- Holds a small electric motor on top of a toy car's side beam, shaft outward.
- Datum: the motor's axis, above the middle of the beam's width; x outward, z up.
- Motor: 20.1 across, 15.1 over its flats (above and below), 25 long, front face at x = 1, with a boss of 6.15 x 1.7 on it. Solder lugs rise at x = -21 and must stay free.
- Beam: x = -5 to 5, top at z = -12.5, 10 thick, with two upright 4.6 holes at y = ±7.5. It can be reached from below.
- Gears turn beyond x = 5.2.
- Stall torque 3.3 mN m; a child may press on top with 110 N.
- The motor is pushed in on a hand press and must then stay without glue.
- 40,000 a year, with two mould slides at most.

The motor's flats offer an easy grip, so the holder is a sleeve that the motor enters from behind. It is moulded in ABS, 20 long, 24 wide and 22.5 high, with one slide for the sole.

Four crush ribs, two on each flat, stand 0.1 mm into the motor's outline and have a lead-in at the mouth. They take up tolerance where a plain tight pocket would not. The lower ribs are tall and leave 2.6 mm of air under the motor. The front wall is 1.5 thick, with a 6.35 hole for the motor's boss. The sleeve ends 2.5 mm short of the lugs.

Two 4.4 bosses pass down through the beam, with pilots for 2 mm screws from below. They are 9.6 long in a 10 mm beam, so the screw heads clamp the beam. The screws must have washer heads, 6 across: a plain 3.8 head would slip into the 4.6 hole and hold nothing.

The press of 110 N needs a test: it bends the roof and, inboard of the beam, pulls on the two screws.

CAD program (FreeCAD, mm):

```python
"""Motor holder. A sleeve along X about the motor's axis, which the motor enters from -X.

x = 0 is the middle of the sleeve's length, 7.5 inboard of the brief's datum: the beam's middle is at x = 7.5 here.
"""

import math
import FreeCAD as App
import Part
from FreeCAD import Vector

DRAFT = 1  # degrees, on moulded walls
SLOPE = math.tan(math.radians(DRAFT))
PILOT_D = 1.6
BOSS_D = 4.4
WHEEL_D = 100
AXLE_Z = WHEEL_D / 2
MODULE = 0.5
RING_TEETH = 44
MOTOR_TEETH = 16
MOTOR_Z = AXLE_Z + MODULE * (MOTOR_TEETH + RING_TEETH) / 2
STRIP_T = 5
BEAM_X = 46.5
BEAM_TOP = AXLE_Z + STRIP_T / 2
MOTOR_D = 20.1
MOTOR_FLATS = 15.1
MOTOR_BOSS_D = 6.15
HOLDER_L, HOLDER_W, HOLDER_FRONT = 20, 24, 49
HOLDER_TOP, HOLDER_SOLE = 10, BEAM_TOP - MOTOR_Z  # from the motor's axis
PANEL_W, PANEL_DEPTH = 17, 0.3  # sunk in the outer half of the top
HOLDER_WALL, HOLDER_PLAY, HOLDER_CORNER = 1.5, 0.2, 0.8
GRIP, GRIP_W, GRIP_Y = 0.1, 1, 4  # crush ribs on the motor's flats
HOLDER_BOSS_Y = 7.5
HOLDER_BOSS_L = 2 * (STRIP_T - HOLDER_PLAY)


def crossed(plan, side):
    """The solid with outline plan (x, y) seen from above and side (x, z) seen along Y."""
    upright = Part.Face(Part.makePolygon([Vector(x, y, -HOLDER_W) for x, y in plan + plan[:1]]))
    across = Part.Face(Part.makePolygon([Vector(x, -HOLDER_W, z) for x, z in side + side[:1]]))
    return upright.extrude(Vector(0, 0, 2 * HOLDER_W)).common(across.extrude(Vector(0, 2 * HOLDER_W, 0)))


front, height = HOLDER_L / 2, HOLDER_TOP - HOLDER_SOLE
seat, narrow = front - HOLDER_WALL, front * SLOPE
roof = HOLDER_TOP - (MOTOR_FLATS + HOLDER_PLAY) / 2
boss_x = front - (HOLDER_FRONT - BEAM_X)

# Top and sides fall away from the parting line; the sole is flat
half = HOLDER_W / 2
holder = crossed(
    [(-front, narrow - half), (0, -half), (front, narrow - half),
     (front, half - narrow), (0, half), (-front, half - narrow)],
    [(-front, HOLDER_SOLE), (front, HOLDER_SOLE), (front, HOLDER_TOP - narrow),
     (0, HOLDER_TOP), (-front, HOLDER_TOP - narrow)],
)
half = PANEL_W / 2
panel = crossed(
    [(0, -half), (front, -half - narrow), (front, half + narrow), (0, half)],
    [(0, HOLDER_TOP - PANEL_DEPTH), (front, HOLDER_TOP - PANEL_DEPTH - narrow),
     (front, HOLDER_TOP + PANEL_DEPTH), (0, HOLDER_TOP + PANEL_DEPTH)],
)
holder = holder.cut(panel)

# The corners' centres stay in line as the motor's bore widens towards -X
corner_y = (MOTOR_D + HOLDER_PLAY) / 2 - HOLDER_CORNER
low = HOLDER_SOLE + roof + HOLDER_CORNER
high = HOLDER_TOP - roof - HOLDER_CORNER
centres = [(corner_y, high), (-corner_y, high), (-corner_y, low), (corner_y, low)]
sections = []
for x, r in ((seat, HOLDER_CORNER), (seat - HOLDER_L, HOLDER_CORNER + HOLDER_L * SLOPE)):
    arcs = []
    for turn, (y, z) in enumerate(centres):
        angles = [math.radians(90 * turn + a) for a in (0, 45, 90)]
        arcs.append(Part.Arc(*[Vector(x, y + r * math.cos(a), z + r * math.sin(a)) for a in angles]))
    edges = []
    for arc, following in zip(arcs, arcs[1:] + arcs[:1]):
        edges.append(arc.toShape())
        edges.append(Part.LineSegment(arc.EndPoint, following.StartPoint).toShape())
    sections.append(Part.Wire(edges))
holder = holder.cut(Part.makeLoft(sections, True, True))

# Crush ribs with a lead-in; the motor stands on the taller lower ones, with air under it
crest = MOTOR_FLATS / 2 - GRIP
thin, thick = GRIP_W / 2, (GRIP_W + (seat + front) * SLOPE) / 2
ribs = []
for way, root in ((1, HOLDER_TOP - HOLDER_WALL), (-1, -HOLDER_SOLE - HOLDER_WALL)):
    for y in (GRIP_Y, -GRIP_Y):
        ribs.append(crossed(
            [(-front, y - thin), (seat, y - thick), (seat, y + thick), (-front, y + thin)],
            [(-front, way * (crest + HOLDER_CORNER)), (-seat + HOLDER_WALL, way * crest),
             (seat, way * crest), (seat, way * root), (-front, way * root)],
        ))
holder = holder.multiFuse(ribs).removeSplitter()
holder = holder.cut(
    Part.makeCylinder((MOTOR_BOSS_D + HOLDER_PLAY) / 2, HOLDER_WALL, Vector(seat, 0, 0), Vector(1, 0, 0))
)

# Two bosses pass through the beam and take the screws from below
bosses, pilots = [], []
for y in (HOLDER_BOSS_Y, -HOLDER_BOSS_Y):
    bosses.append(Part.makeCone(
        BOSS_D / 2, BOSS_D / 2 - HOLDER_BOSS_L * SLOPE, HOLDER_BOSS_L,
        Vector(boss_x, y, HOLDER_SOLE), Vector(0, 0, -1),
    ))
    pilots.append(Part.makeCone(
        PILOT_D / 2, PILOT_D / 2 - HOLDER_BOSS_L * math.tan(math.radians(0.6 * DRAFT)), HOLDER_BOSS_L,
        Vector(boss_x, y, HOLDER_SOLE - HOLDER_BOSS_L),
    ))
holder = holder.multiFuse(bosses).removeSplitter()
for pilot in pilots:
    holder = holder.cut(pilot)

result = holder.removeSplitter()
Part.show(result)
```
